Background: a clamp's end jaw is hollow at the back and holds a loose nut there. This panel closes the hollow and keeps the nut in. 200,000 a year; no clamping load.

Origin at the jaw's main screw, mm; z=0 is the jaw's mid-plane.
- Jaw's outline at its mid-plane, corners (x,y,radius): (5.5,−31.2,5), (17.7,−31.2,0), (17.7,−19,0), (9.6,−14.5,6.5), (13.2,8.3,0), (−14.5,8.3,3), (−14.4,0,20), (−12,−8.6,5), (−5.2,−10.6,6). Its sides lean in 1° toward the back face, z=−5.1, whose edge is rounded 0.5.
- A pad fills x>15.7 below y=−13.5.
- Nut: 5 across flats, ending at z=−4.9. The M2.5 screw's tip reaches z=−6.
- Hexagonal holes in the jaw, 1.93 across flats, 2.4 deep, at (−11.5,5.5) and (9.7,5.5).
- A 2.2×6.5 screw at (5,−16), head Ø4.2×1.8, enters from this side. It pulls in the front cover's Ø4.6 post, which ends at z=−1.1. Here the jaw is hollow down to a web, whose back is at z=−1.1, inside walls 1.8 thick; the post comes through a Ø4.8 hole in the web.
- Nothing may stand proud.

The main screw's tip comes 0.9 mm past the jaw's face, so the panel is 1.5 mm thick with a 3.4 mm hole there. The tip stays below the surface, and the 5 mm nut cannot pass.

For the cover screw, a boss of 6.8 mm reaches 4 mm in, to z = −1.1, and meets the front cover's post. The screw clamps the two together without bending the panel. Its head sits at the bottom of a 4.5 mm well, on a floor 1.5 mm thick, and is fully sunk.

Two round 2 mm pegs press into the hexagonal holes at the other end. The outline stays 1 mm inside the jaw's, which leaves it 0.4 mm inside the flat of the back face, and ends at x = 14.7, clear of the pad.

ABS is enough, as no clamping force passes through. The panel is moulded open and shut, with a pin in the cavity for the well.

The part in CadQuery (millimetres):

```python
"""Jaw back cover. Here z=0 is the jaw's back face, which is z=-5.1 from the jaw's mid-plane."""

import cadquery as cq

slope = 1
web_half = 1.1
frame_half = 5.1
play = 0.2
cover_thick, cover_inset, cover_edge, cover_start = 1.5, 1, 0.8, 6.3
panel_depth, panel_margin, panel_corner = 0.3, 1.4, 0.7
arm_panels = [(-13.3, -9), (-20.8, -16.5), (-28.3, -24)]
post_d, pilot_d, well_boss_d, well_d, well_floor = 4.6, 1.8, 6.8, 4.5, 2.6  # for the cover screws
tapper = {"d": 2.2, "length": 6.5, "head_d": 4.2, "head_height": 1.8}  # thread-forming cover screw
peg_d = 2
peg_length = 2.2
pad_heel = -13.5
pad_tip = -34.5
flange_back = 3.8
arm_tip, neck = -31.2, flange_back - 0.5
jaw_reach = 21
jaw_outline = [(5.5, arm_tip, 5), (jaw_reach - neck, arm_tip, 0), (jaw_reach - neck, -19, 0), (9.6, -14.5, 6.5),
               (13.2, 8.3, 0), (-14.5, 8.3, 3), (-14.4, 0, 20), (-12, -8.6, 5), (-5.2, -10.6, 6)]
jaw_panels = [(-6, 5.6), *arm_panels]
jaw_screws = [(5, -16)]
jaw_pegs = [(-11.5, 5.5), (9.7, 5.5)]
head_hole = 5.5
tip_hole = 3.4


def outline(corners, inset=0):
    points = [cq.Vector(x, y, 0) for x, y, _ in corners]
    face = cq.Face.makeFromWires(cq.Wire.makePolygon(points, close=True))
    for point, (_, _, radius) in zip(points, corners):
        if radius:
            corner = min(face.Vertices(), key=lambda v: (v.Center() - point).Length)
            face = face.fillet2D(radius, [corner])
    wire = face.outerWire()
    return wire.offset2D(-inset, "intersection")[0] if inset else wire


def cover(side, corners, pad_x, panels, screws, pegs):
    """A red side panel about the face that lies on the jaw. Screws go from wells in the back one (-1) into posts on the front one (1)."""
    pad = (
        cq.Workplane("XY")
        .center(pad_x, pad_tip)
        .rect(2 * cover_start, 2 * (pad_heel - pad_tip))
        .extrude(-cover_thick)
    )
    plan = (
        cq.Workplane("XY")
        .add(outline(corners, cover_inset))
        .toPending()
        .extrude(-cover_thick)
        .cut(pad)
        .faces(">Z")
        .wires()
        .val()
    )
    panel = (
        cq.Workplane("XY")
        .add(plan)
        .toPending()
        .extrude(cover_thick, taper=slope)
        .faces(">Z")
        .edges()
        .fillet(cover_edge)
    )

    # shallow steps across the arm
    inner = (
        cq.Workplane("XY")
        .add(plan.offset2D(-panel_margin - panel_corner, "intersection")[0])
        .toPending()
        .extrude(cover_thick)
    )
    for low, high in panels:
        strip = (
            cq.Workplane("XY")
            .center(0, (low + high) / 2)
            .rect(100, high - low - 2 * panel_corner)
            .extrude(cover_thick)
        )
        step = (
            inner.intersect(strip)
            .faces(">Z")
            .wires()
            .toPending()
            .offset2D(panel_corner)
            .extrude(-panel_depth, combine=False)
        )
        panel = panel.cut(step)

    panel = panel.pushPoints(pegs).circle(peg_d / 2).extrude(-peg_length)
    panel = panel.faces("<Z").edges().chamfer(0.3)

    # a well stands on the web, and a post passes through the web and seats on the well
    panel = (
        panel.pushPoints(screws)
        .circle((post_d if side > 0 else well_boss_d) / 2)
        .extrude(-frame_half - side * web_half, taper=slope)
    )
    panel = (
        panel.pushPoints(screws)
        .circle((pilot_d if side > 0 else tapper["d"] + play) / 2)
        .cutBlind(-2 * frame_half)
    )
    if side < 0:
        wells = (
            cq.Workplane("XY", origin=(0, 0, well_floor - frame_half))
            .pushPoints(screws)
            .circle(well_d / 2)
            .extrude(frame_half, taper=-slope)
        )
        panel = panel.cut(wells).mirror("XY")
    return panel


side = -1

result = (
    cover(side, jaw_outline, jaw_reach, jaw_panels, jaw_screws, jaw_pegs)
    .pushPoints([(0, 0)])
    .circle((head_hole if side > 0 else tip_hole) / 2)
    .cutThruAll()
)
```
